Hold a 1.4 kg battery pack, 115 mm wide, 92 long and 46 high, on the flat aluminium floor of a small rover. From the pack's centre, motors leave 75 mm free to front and rear and circuit boards 66 mm to each side; a deck hangs 70 mm above the floor. A 6 mm foam pad goes on top of the pack and should be squeezed by 2 mm. If the rover meets a post at 1.1 m/s and stops within 10 mm, the pack pushes with about 85 N, in any level direction. It must lift out for replacement with hand tools. Ten are built a year.

The pack needs holding down and on all four sides. A bent hat of 2 mm 5052 does both in one piece: a 44 mm strap runs over the pack from front to rear, and a 30 mm arm reaches across with a tab at each end.

The strap's underside lies 50 mm above the floor, which squeezes the pad by the 2 mm asked. Legs and tabs stand 0.5 mm off the pack, so it drops in without force. The tabs reach 18 mm down from the top, enough to catch the sides.

With 85 N at the pack's mid-height, a leg taken as a plain cantilever sees 85 × 23 = 2 N m, or 67 MPa, about a third of the alloy's yield. The feet are 22 mm long and end 70.5 mm from the centre, short of the motors. Two 4.5 mm holes in each foot take M4 studs, whose nuts come off from above. The blank is laser cut; feet and tabs are bent before the legs.

The part in CadQuery (millimetres):

```python
"""Battery clamp. A hat over the battery, with a tab at each of its other two sides; z = 0 is the floor."""

import cadquery as cq

SHEET, SHEET_R = 2, 2
BATTERY, PAD_T, PAD_SQUEEZE = (115, 92, 46), 6, 2
STRAP_W, STRAP_ARM_W, STRAP_FOOT, STRAP_TAB, STRAP_PLAY = 44, 30, 22, 18, 0.5
STRAP_TOP = BATTERY[2] + PAD_T - PAD_SQUEEZE + SHEET
STRAP_HOLES = [(x, y) for x in (-12, 12) for y in (-61, 61)]
CLEAR = {2: 2.4, 3: 3.4, 4: 4.5, 5: 5.5, 6: 6.6, 8: 9}

leg, tab = BATTERY[1] / 2 + STRAP_PLAY + SHEET, BATTERY[0] / 2 + STRAP_PLAY + SHEET


def at_bend(edge):
    """True for the hat's edges at its bends, not at the ends of its feet."""
    return abs(edge.Center().y) < leg + SHEET


# Hat: inside radii first, then outside radii
hat = (
    cq.Workplane("YZ")
    .polyline([
        (-leg - STRAP_FOOT, SHEET), (-leg, SHEET), (-leg, STRAP_TOP),
        (leg, STRAP_TOP), (leg, SHEET), (leg + STRAP_FOOT, SHEET),
        (leg + STRAP_FOOT, 0), (leg - SHEET, 0), (leg - SHEET, STRAP_TOP - SHEET),
        (-leg + SHEET, STRAP_TOP - SHEET), (-leg + SHEET, 0), (-leg - STRAP_FOOT, 0),
    ])
    .close()
    .extrude(STRAP_W / 2, both=True)
)
hat = hat.edges("|X and (not (<Z or >Z))").filter(at_bend).fillet(SHEET_R)
hat = hat.edges("|X and (<Z or >Z)").filter(at_bend).fillet(SHEET_R + SHEET)

# Arms with a tab at each end
inside = (
    cq.Workplane("XY", origin=(0, 0, STRAP_TOP - STRAP_TAB))
    .box(2 * (tab - SHEET), STRAP_ARM_W, STRAP_TAB - SHEET, centered=(True, True, False))
    .edges("|Y and >Z")
    .fillet(SHEET_R)
)
arms = (
    cq.Workplane("XY", origin=(0, 0, STRAP_TOP - STRAP_TAB))
    .box(2 * tab, STRAP_ARM_W, STRAP_TAB, centered=(True, True, False))
    .edges("|Y and >Z")
    .fillet(SHEET_R + SHEET)
    .cut(inside)
)

holes = cq.Workplane("XY").pushPoints(STRAP_HOLES).circle(CLEAR[4] / 2).extrude(SHEET)

result = hat.union(arms).cut(holes)
```
